- Seals a cast cover over the belt room in a robot's wrist. The room is dry inside; dust and splashes must stay out.
- Datum: the first belt shaft, x toward the second.
- The wrist's machined face has this outline: circles of radius 88 at x = −4 and radius 63 at x = 96, joined by tangents.
- The room's opening lies 24 mm inside that outline. A belt slot with a round end reaches to x = 140.5.
- Eight M6 screws, in pairs at x / ±z: −68/38, 0/75, 75/57, 136/30.
- The faces stand 0.8 mm apart when screwed down.
- No pressure.
- One for each robot, 200 a year.

With no pressure and flat, machined faces, a sheet gasket is enough, and it needs no groove in the castings. I take nitrile rubber, 1 mm thick: the 0.8 mm gap squeezes it by a fifth. At 200 a year it is cut by laser, without a die.

The outer edge stays 0.5 mm inside the wrist's outline.

The inner edge lies 20 mm inside it. That depends on the screws: their 6.6 mm holes reach up to 17 mm in from the outline, and this leaves at least 3 mm of rubber on the room's side of each hole. So the seal also closes round the screws.

At the tip of the belt slot the inner edge overhangs by 1.5 mm. There are still 18 mm of rubber on the face there.

The model, in build123d:

```python
"""Oval gasket, lying flat. The origin is on the first belt shaft's axis, which is z here; the brief's z is y here."""

import math
from build123d import *

WAYS = {"+X": (1, 0, 0), "-X": (-1, 0, 0), "+Y": (0, 1, 0), "-Y": (0, -1, 0), "+Z": (0, 0, 1), "-Z": (0, 0, -1)}


def on(x, y, z, way="+Z", spin=0):
    """A place whose own z points that way."""
    return Location(Plane((x, y, z), WAYS["+Z" if "X" in way else "+X"], WAYS[way])) * Rot(0, 0, spin)


def polar(r, angle):
    return r * math.cos(math.radians(angle)), r * math.sin(math.radians(angle))


def within(frames, places):
    return [frame * place for frame in frames for place in places]


GASKET_T = 1
CLEAR = {3: 3.4, 4: 4.5, 5: 5.5, 6: 6.6, 8: 9, 10: 11, 12: 13.5, 16: 17.5, 20: 22, 24: 26}
CHEEK_OUT = -118
OVAL = ((-4, 88), (96, 63))
OVAL_SCREWS = [on(x, CHEEK_OUT, s * z, "-Y") for x, z in ((-68, 38), (0, 75), (75, 57), (136, 30)) for s in (-1, 1)]
CUT = Mode.SUBTRACT


def disc(d):
    return Face(Wire.make_circle(d / 2))


def oval(ends, inset=0):
    """Two circles on x, each (centre, radius), joined by their tangents."""
    (x0, r0), (x1, r1) = ends
    lean = math.degrees(math.acos((r0 - r1) / (x1 - x0)))
    a, b = ([Vector(x, 0) + Vector(*polar(r - inset, t)) for t in (lean, apex, -lean)] for (x, r), apex in zip(ends, (180, 0)))
    face = Face(Wire([Edge.make_three_point_arc(*a), Edge.make_line(a[2], b[2]), Edge.make_three_point_arc(*b[::-1]), Edge.make_line(b[0], a[0])]))
    return face


OVAL_COVER = on(0, CHEEK_OUT, 0, "-Y")


def plate(shape, t, holes):
    """A flat sheet with its holes: (diameter, places)."""
    with BuildSketch() as blank:
        add(shape)
        for d, places in holes:
            add([Pos(place.position.X, place.position.Y) * disc(d) for place in places], mode=CUT)
    extrude(blank.sketch, amount=t)


with BuildPart() as gasket:
    plate(oval(OVAL, 0.5) - oval(OVAL, 20), GASKET_T, [(CLEAR[6], within([OVAL_COVER.inverse()], OVAL_SCREWS))])

result = gasket.part
```
